- Job: carry two folding blades and fix them to a drone motor. Heights are from the motor's seat.
- Motor: 4 mm pilot, 5.5 mm high; four M3 threads on a 12 mm circle.
- Two M3 x 8 button screws do the fixing and must stay in the hub when undone. Their first 3 mm under the head is necked to 2.3 mm. They need 5.5 mm in the motor.
- Blades: pivots 42 mm apart. Each root has a 6.2 mm bore, 7.5 mm radius and 6.38 mm height, with a 0.5 mm washer on each side, and swings about 100 degrees either way.
- A 2 mm plate covers the roots, held at each pivot by an M3 screw.
- Load: a 20 g blade with its centre 110 mm out, at 6,000 rpm, pulls 870 N; 30 N of lift in all.
- Right- and left-hand propellers use it. 1,800 a year.

The blades' pull governs. I mill the hub from 6061-T6, from both sides, as a 2.5 mm flange with a 10 mm high block in the middle and a 6 mm post at each pivot.

Each post is 7.5 mm high, which leaves a root and its washers 0.12 mm of play. Standing alone it would see 870 x 3.7 / 20.6 mm³ = 156 MPa at its foot, and 6061-T6 yields at about 276. The flange alone would bend too far, so the cover plate, screwed into the posts, shares the pull. The block ends 1 mm short of the roots and lets them swing.

The bore is 4.02 mm for the pilot. Two M3 holes on the 12 mm circle are threaded through the 2.5 mm under their counterbores. The screws pass that thread, then run free on their necks: they stay in the hub, and their heads still clamp it. The other two holes are plain. The plan is symmetrical, so it serves both hands.

CAD program (CadQuery, mm):

```python
"""Propeller hub."""

import math
import cadquery as cq

M3_CLEAR = 3.2
PITCH = {3: 0.5, 4: 0.7, 5: 0.8}
PROP_BOLT_R = 6
HUB_PITCH, HUB_END_R, HUB_MID_R, HUB_WAIST = 42, 7.5, 9.5, 13.6
HUB_FLANGE, HUB_H, HUB_BLOCK, HUB_POST_D, HUB_THREAD = 2.5, 10, 25, 6, 6.8
HUB_BORE, HUB_SINK_D, HUB_SINK_Z, HUB_RECESS = 4.02, 6.2, 2.5, (19, 14, 9, 0.5)


def mirrored(half):
    """The corners on the right of the y axis, and back down the left."""
    return half + [(-x, *rest) for x, *rest in reversed(half) if x]


def outline(corners):
    """A closed wire through corners (x, y, radius)."""
    points = [cq.Vector(x, y) for x, y, _ in corners]
    wire, last = cq.Workplane("XY"), None
    for k, at in enumerate(points):
        radius = corners[k][2]
        back = (points[k - 1] - at).normalized()
        ahead = (points[(k + 1) % len(points)] - at).normalized()
        half = back.getAngle(ahead) / 2
        start = at + back * (radius / math.tan(half))
        middle = at + (back + ahead).normalized() * (radius / math.sin(half) - radius)
        end = at + ahead * (radius / math.tan(half))
        if last is None:
            wire = wire.moveTo(start.x, start.y)
        elif (start - last).Length > 1e-6:
            wire = wire.lineTo(start.x, start.y)
        wire = wire.threePointArc((middle.x, middle.y), (end.x, end.y))
        last = end
    return wire.close()


def tapped(size, depth):
    """A blind tapped hole below z = 0, with its drilled run-out."""
    core, end = (size - PITCH[size]) / 2, -depth - 2 * PITCH[size]
    tip = end - core * math.tan(math.radians(20))
    return (
        cq.Workplane("XZ")
        .polyline([(0, 0), (size / 2, 0), (size / 2, -depth), (core, -depth), (core, end), (0, tip)])
        .close()
        .revolve(360, (0, 0), (0, 1))
    )


PROP_BOLTS = [(PROP_BOLT_R, 0), (0, PROP_BOLT_R), (-PROP_BOLT_R, 0), (0, -PROP_BOLT_R)]


def hub_outline():
    end, (x, y) = HUB_PITCH / 2, (10, HUB_WAIST / 2)
    half = [(0, -HUB_MID_R - 0.9, 11), (x, -y + 0.4, 8), (end - 4, -HUB_END_R, 10), (end + HUB_END_R, -HUB_END_R, HUB_END_R),
            (end + HUB_END_R, HUB_END_R, HUB_END_R), (end - 4, HUB_END_R, 10), (x, y - 0.4, 8), (0, HUB_MID_R + 0.9, 11)]
    return outline(mirrored(half))


HUB_POSTS = [(-HUB_PITCH / 2, 0), (HUB_PITCH / 2, 0)]

ends = (
    cq.Workplane("XY", origin=(0, 0, HUB_FLANGE))
    .pushPoints([(side * (HUB_BLOCK + HUB_PITCH) / 2, 0) for side in (-1, 1)])
    .rect(HUB_PITCH, HUB_PITCH)
    .extrude(HUB_H)
)
posts = (
    cq.Workplane("XY", origin=(0, 0, HUB_FLANGE))
    .pushPoints(HUB_POSTS)
    .circle(HUB_POST_D / 2)
    .extrude(HUB_H - HUB_FLANGE)
)
hub = hub_outline().extrude(HUB_H).cut(ends).union(posts)

for x, y in HUB_POSTS:
    hub = hub.cut(tapped(3, HUB_THREAD).translate((x, y, HUB_H)))

hub = (
    hub.faces(">Z")
    .workplane(origin=(0, 0, HUB_H))
    .pushPoints([(0, 0)])
    .hole(HUB_BORE)
    .pushPoints(PROP_BOLTS[::2])
    .cboreHole(3, HUB_SINK_D, HUB_H - HUB_SINK_Z)  # M3
    .pushPoints(PROP_BOLTS[1::2])
    .hole(M3_CLEAR)
)

recess_x, recess_length, recess_width, recess_depth = HUB_RECESS
recesses = (
    cq.Workplane("XY")
    .pushPoints([(-recess_x, 0), (recess_x, 0)])
    .slot2D(recess_length, recess_width)
    .extrude(recess_depth)
)

result = hub.cut(recesses)
```
